The gripping pad is the wearing part of a parallel gripper; two of them face each other. Origin at the finger's inner pin, mid height, x outward, y forward.

- Bracket: flat face at x −4.7. Three 2.5 mm screws enter the pad by 5 mm, at y 23, z ±4 and at y 30, z 0.
- Opposite pad: the two should touch at x −12.9 when shut, noses first.
- Cover behind the pad: its outline at the seam runs from y 8.3 to 38.9 and is up to 26 mm high.

It has to hold card, flat blocks and round bars lying either across or along the finger. Play in the joints can turn a pad outward by up to 0.6°. The force reaches 75 N, anywhere from y 19 to 35.

Used dry, indoors. Make 400 a year, plus spares.

Thin work needs contact at the nose even when play has turned the pad outward. So the nose stands 0.45 mm proud of the heel over 16 mm, which is 1.6° against the 0.6° of play.

Two recesses centre round work. A notch across the pad, about 3 mm deep at y 27.5, takes bars that lie upright to the finger's length. A V-groove along the pad, 5 mm wide and 1.4 mm deep at the nose, takes bars that lie along it.

The notch leaves only 5.1 mm to the back, too little for a 5.2 mm pilot with its drill point. The three screws therefore sit ahead of it and behind it, where the pad is thicker.

It is printed in PLA on its flat back, gripping face up, in fine layers and without supports. The flanks lean in by 3° from the seam, and the outline follows the cover.

CAD program (build123d, mm):

```python
"""Tip. The gripping pad: a notch across it and a groove along it centre round work."""

import math
from build123d import *

PLAY = 0.2  # between printed faces that pass each other
LEAD_IN = 0.3
ROD_LENGTH = 42.6
DRILL_POINT = 118.0
PILOT = 2.0
TIP_PILOT_DEPTH = 5.2
SEAM_X = -4.6  # between tip and shell
TIP_BACK = SEAM_X - PLAY / 2
BOSS_Y = 30.0
TIP_SCREWS = [(23.0, 4.0), (23.0, -4.0), (BOSS_Y, 0.0)]  # (y, z)
PAD_X, GROOVE_W, GROOVE_DEPTH = -12.9, 5.0, 1.4
TOE_IN, NOSE_LEAN = 0.5, 0.1
HEEL_X = PAD_X + TOE_IN
TIP_ROWS = [(8.7, 11.0, -7.5, 1.6), (9.6, 12.1, -9.6, 2.0), (11.5, 12.8, -11.3, 2.0), (15, 12.8, HEEL_X, 1.7), (19, 12.5, HEEL_X, 1.4),
            (22, 12.1, -12.2, 1.2), (25, 11.7, -11.0, 1.2), (27.5, 11.2, -9.8, 1.2), (29.7, 10.7, -11.4, 1.2), (32.3, 10.1, PAD_X + NOSE_LEAN, 1.2),
            (35, 9.0, PAD_X + NOSE_LEAN / 2, 1.3), (37.1, 7.2, PAD_X, 1.6), (38.2, 5.5, -12.5, 1.8), (38.7, 3.9, -11.7, 1.8), (38.9, 2.0, -10.0, 1.0)]
TIP_TAPER = 3.0


def outline(corners):
    """A polygon from corners (x, y) or (x, y, radius)."""
    points = [c[:2] for c in corners]
    if sum(a[0] * b[1] - b[0] * a[1] for a, b in zip(points, points[1:] + points[:1])) < 0:
        points.reverse()
    with BuildSketch() as sketch:
        Polygon(*points, align=None)
        for x, y, *radius in corners:
            if any(radius):
                fillet(sketch.vertices().sort_by_distance((x, y, 0))[0], radius[0])
    return sketch.sketch


def blind_bore(d, depth):
    """A hole from z = 0 downward, with a lead-in at its mouth and a drill's point at its end."""
    cone = d / 2 / math.tan(math.radians(DRILL_POINT / 2))
    with BuildPart() as bore:
        with BuildSketch(Plane.XZ):
            add(outline([(0, 0), (d / 2 + LEAD_IN, 0), (d / 2, -LEAD_IN), (d / 2, -depth), (0, -depth - cone)]))
        revolve(axis=Axis.Z)
    return bore.part


def evened(rows, count):
    """Rows at even steps, on curves that pass through the given ones and never overshoot them."""
    steps = [math.dist(a[:3], b[:3]) for a, b in zip(rows, rows[1:])]
    rates = [[(v - u) / h for u, v in zip(a, b)] for a, b, h in zip(rows, rows[1:], steps)]
    slopes = [rates[0], *([2 * p * q / (p + q) if p * q > 0 else 0 for p, q in zip(a, b)] for a, b in zip(rates, rates[1:])), rates[-1]]
    even = []
    for i in range(count):
        s, k = i * sum(steps) / (count - 1), 0
        while k < len(steps) - 1 and s > steps[k]:
            s, k = s - steps[k], k + 1
        t, h = s / steps[k], steps[k]
        even.append([(1 + 2 * t) * (1 - t) ** 2 * a + t * (1 - t) ** 2 * h * p + t * t * (3 - 2 * t) * b + t * t * (t - 1) * h * q
                     for a, b, p, q in zip(rows[k], rows[k + 1], slopes[k], slopes[k + 1])])
    return even


def sections(rows, base, taper, count):
    """D-shaped sections across y, with their flat side at x = base."""
    faces = []
    for y, half, x, radius in evened(rows, count):
        narrow = half - abs(x - base) * math.tan(math.radians(taper))
        faces.append(Plane.XZ.offset(-y) * outline([(base, -half), (x, -narrow, radius), (x, narrow, radius), (base, half)]))
    return faces


with BuildPart() as tip:
    loft(sections(TIP_ROWS, TIP_BACK, TIP_TAPER, 30))
    with BuildSketch(Plane.XZ):
        add(outline([(PAD_X + GROOVE_DEPTH, 0), (PAD_X - GROOVE_DEPTH, GROOVE_W), (PAD_X - GROOVE_DEPTH, -GROOVE_W)]))
    extrude(amount=-ROD_LENGTH, mode=Mode.SUBTRACT)
    with Locations(Plane.YZ.offset(TIP_BACK)):
        with Locations(*TIP_SCREWS):
            add(blind_bore(PILOT, TIP_PILOT_DEPTH), mode=Mode.SUBTRACT)

result = tip.part
```
